This half of a crawler's gearbox holds the right ends of its shafts and keeps the oil in. From the axle's centre, x rearward and z up, four shafts lie at (-117.0, 310.0), (-29.2, 290.2), (27.2, 220.0) and (-54.1, 116.0). Each has a 52 × 15 mm bearing, 120 mm from the joint with the left half, loaded with up to 11 kN. Gears reach 45, 68, 68 and 102 mm from these shafts, 98 mm from the axle, and 117 mm from the joint. Outer fittings seat 140 mm from the joint: covers on the second and fourth shafts and a take-off gearbox on the first and third, with three M8 screws round each shaft, 35 mm from its centre; the axle housing with its 85 mm spigot and four M10 screws 54 mm from the axle's centre; a cover over the rails' ends, with M6 screws at (-56, 392) and (38, 370); and two M24 × 1.5 cylinders at (-127.2, 132.9) and (19.0, 99.1). Three 16 mm rails pass at z = 388, x = -28, -6 and 16. Round the lowest shaft, an 84 mm brake lining needs backing 96 mm from the joint, against 9 kN. Build 300 yearly.

A closed, stiff shape with many bosses suits sand-cast iron, which also damps gear noise. The walls are 8 mm thick with 1.5° of draft, and the inside follows the gears with at least 8 mm to spare round their rims.

All outer bosses end in one plane, 140 mm from the joint, so a single cut faces them. The four bearing bores run straight through at one diameter. They are bored from outside, and the bearings go in the same way after the halves are closed. Pressure in the seat is 11,000 / (52 × 15) = 14 MPa.

A boss, bored through for the bearing, rises from the inner wall to back the brake lining. The joint has a flange 14 mm thick, outside the gear room, with clearance holes for screws. Two 8 mm dowel holes are reamed through both halves together, which keeps the shafts in line but makes the halves a pair. A threaded drain sits below the axle.

The part in FreeCAD (millimetres):

```python
"""Right case. The axle's centre is at (492, 312), with x rearward and y up; the joint is at z = 0 and the outer face at z = -140."""

import math
import FreeCAD as App
import Part
from FreeCAD import Vector


def polar(r, angle, about=(0, 0)):
    return about[0] + r * math.cos(math.radians(angle)), about[1] + r * math.sin(math.radians(angle))


def heading(a, b):
    return math.degrees(math.atan2(b[1] - a[1], b[0] - a[0]))


def meet(a, from_a, b, from_b):
    """The point at these distances from a and b, to the right of the line from a to b."""
    span = math.dist(a, b)
    return polar(from_a, heading(a, b) - math.degrees(math.acos((from_a ** 2 + span ** 2 - from_b ** 2) / (2 * from_a * span))), a)


def circle_of(r, count, start=0, about=(0, 0)):
    return [polar(r, start + 360 * k / count, about) for k in range(count)]


SEAT = 51.99
SPROCKET = (492, 312)
CHANGE_MODULE = 3
FINAL_MODULE = 4
FIRST = (17, 43)
CENTRAL = (17, 49)
FINAL = (17, 47)
CHANGE_CENTRES = CHANGE_MODULE * sum(FIRST) / 2
INPUT = (375, 622)
STEER = polar(FINAL_MODULE * sum(FINAL) / 2, 115, SPROCKET)
RANGE = polar(FINAL_MODULE * sum(CENTRAL) / 2, 52, STEER)
COUNTER = meet(RANGE, CHANGE_CENTRES, INPUT, CHANGE_CENTRES)
STEER_ARM = 75
STEER_SLOPE = -13
STEER_RODS = [polar(way * STEER_ARM, STEER_SLOPE, STEER) for way in (-1, 1)]  # a cylinder pulls at each end of a yoke
NECK_W = 21
BULL_Y = (27, 54)
STEER_TRAVEL = 10
BRAKE_D = 84
BRAKE_T = 8
LINING_T = 3
BRAKE_Y = BULL_Y[1] + NECK_W + BRAKE_T
CASE_FLOOR, CASE_WALL, CASE_FACE, CASE_FLANGE, CASE_FLANGE_T, DRAFT = 119, 8, 140, 31, 14, 1.5
CASE_ROOM = [(SPROCKET, 106), (RANGE, 76), ((505, 696), 22), ((438, 696), 22), (INPUT, 54), (STEER, 110)]
CAP_D = 86
CAP_BOLTS = circle_of(35, 3, 90)
AXLE_SPIGOT = 85
AXLE_FLANGE_D = 130
AXLE_BOLTS = circle_of(54, 4, 45)
RAILS_X, RAIL_PITCH = 486, 22
SHIFT_RAIL_D = 16
SHIFT_RAIL_Z = 700
RAIL_COVER_BOLTS = [(-50, 4), (44, -18)]
SHIFT_RAILS = [(RAILS_X + k * RAIL_PITCH, SHIFT_RAIL_Z) for k in (-1, 0, 1)]
OIL_PLUG = (492, 224)  # drain


def pierce(d, points, z0=-1, z1=60):
    """Holes along z."""
    return [Part.makeCylinder(d / 2, z1 - z0, Vector(*at, z0)) for at in points]


def boss(d, at, z0, z1, draft=3):
    """A cast boss that is d across at z1 and widens toward z0."""
    return Part.makeCone(d / 2 + abs(z1 - z0) * math.tan(math.radians(draft)), d / 2, abs(z1 - z0), Vector(*at, z0), Vector(0, 0, z1 - z0))


def wrap_edges(wheels, grow=0, z=0):
    """The arcs and straights of a band round wheels (centre, radius), listed anticlockwise."""
    pairs = list(zip(wheels, [*wheels[1:], wheels[0]]))
    normals = [heading(a, b) - math.degrees(math.acos((ra - rb) / math.dist(a, b))) for (a, ra), (b, rb) in pairs]
    edges = []
    for ((a, ra), (b, rb)), on, off in zip(pairs, [normals[-1], *normals], normals):
        arc = [Vector(*polar(ra + grow, on + k * ((off - on) % 360) / 2, a), z) for k in range(3)]
        edges.append(Part.Arc(*arc).toShape())
        edges.append(Part.LineSegment(arc[2], Vector(*polar(rb + grow, off, b), z)).toShape())
    return edges


def stations(wheels, count, grow=0, start=0.0):
    """Evenly spaced places along the band."""
    edges, places = wrap_edges(wheels, grow), []
    for k in range(count):
        left = (k + start) / count * sum(edge.Length for edge in edges)
        for edge in edges:
            if left <= edge.Length:
                at = edge.valueAt(edge.getParameterByLength(left))
                places.append((at.x, at.y))
                break
            left -= edge.Length
    return places


def drafted(wheels, grow, z0, z1, draft=DRAFT):
    """A cast body round the wheels: grown by grow at z1, and wider toward z0."""
    foot = Part.Wire(wrap_edges(wheels, grow + abs(z1 - z0) * math.tan(math.radians(draft)), z0))
    top = Part.Wire(wrap_edges(wheels, grow, z1))
    return Part.makeLoft([foot, top], True, True)


def round_top(body, radius, z):
    """Rounds the edges of the flat top at z."""
    return body.makeFillet(radius, [e for e in body.Edges if e.CenterOfMass.z > z - 0.01])


def moved(points, by):
    return [(x + by[0], y + by[1]) for x, y in points]


CASE_BOLTS = [at for at in stations(CASE_ROOM, 12, 21, 0.1) if at[1] < 725]
CASE_DOWELS = stations(CASE_ROOM, 2, 21, 0.43)  # reamed through both halves, which then stay a pair
LINING_Y = BRAKE_Y + STEER_TRAVEL + LINING_T


def case_casting():
    """A half of the case, from the joint at z = 0 outward."""
    outer = CASE_FLOOR + CASE_WALL
    case = round_top(drafted(CASE_ROOM, CASE_WALL, 1, outer), 7, outer)
    bosses = [*((CAP_D + 2, at) for at in (INPUT, COUNTER, RANGE, STEER)), (AXLE_FLANGE_D + 2, SPROCKET), *((42, at) for at in STEER_RODS), (28, OIL_PLUG)]
    ribs = [(SHIFT_RAILS[0], SHIFT_RAILS[2], 17), (*moved(RAIL_COVER_BOLTS, SHIFT_RAILS[1]), 8), (INPUT, COUNTER, 28), (COUNTER, RANGE, 28)]
    pieces = [drafted(CASE_ROOM, CASE_FLANGE - 0.5, 0, CASE_FLANGE_T)]
    pieces += [boss(d, at, outer - 4, CASE_FACE, 6) for d, at in bosses]
    pieces += [drafted([(a, r), (b, r)], 0, outer - 4, CASE_FACE, 6) for a, b, r in ribs]
    for piece in pieces:
        case = case.fuse(piece).removeSplitter()
    room = drafted(CASE_ROOM, 0, -1, CASE_FLOOR)
    case = case.cut(round_top(room, 3, CASE_FLOOR))
    return case.fuse(boss(BRAKE_D, STEER, CASE_FLOOR + 1, LINING_Y)).removeSplitter()


def case_bores():
    """Diameter and place of what is bored through the side wall."""
    return [*((SEAT, at) for at in (INPUT, COUNTER, RANGE, STEER)), (AXLE_SPIGOT, SPROCKET), *((SHIFT_RAIL_D, at) for at in SHIFT_RAILS)]


def case_threads():
    """Size, depth and places of the tapped holes in the side wall."""
    return [(8, 16, [at for shaft in (INPUT, COUNTER, RANGE, STEER) for at in moved(CAP_BOLTS, shaft)]), (10, 14, moved(AXLE_BOLTS, SPROCKET)), (6, 13, moved(RAIL_COVER_BOLTS, SHIFT_RAILS[1])),
            (24, 22, STEER_RODS), (16, 22, [OIL_PLUG])]


def case_half():
    case = case_casting()
    for d, at in case_bores():
        bore = Part.makeCylinder(d / 2, CASE_FACE - 0.5 - 80, Vector(*at, 80))
        mouth = Part.makeCone(d / 2, d / 2 + 0.5, 0.5, Vector(*at, CASE_FACE - 0.5))
        case = case.cut(bore.fuse(mouth))
    for d, depth, places in case_threads():
        case = case.cut(pierce(d, places, CASE_FACE - depth, CASE_FACE))
    case = case.cut(pierce(9, CASE_BOLTS, 0, CASE_FLANGE_T) + pierce(8, CASE_DOWELS, 0, CASE_FLANGE_T))
    return case.removeSplitter()


def make_right_case():
    return case_half().mirror(Vector(0, 0, 0), Vector(0, 0, 1))


result = make_right_case()
Part.show(result)
```
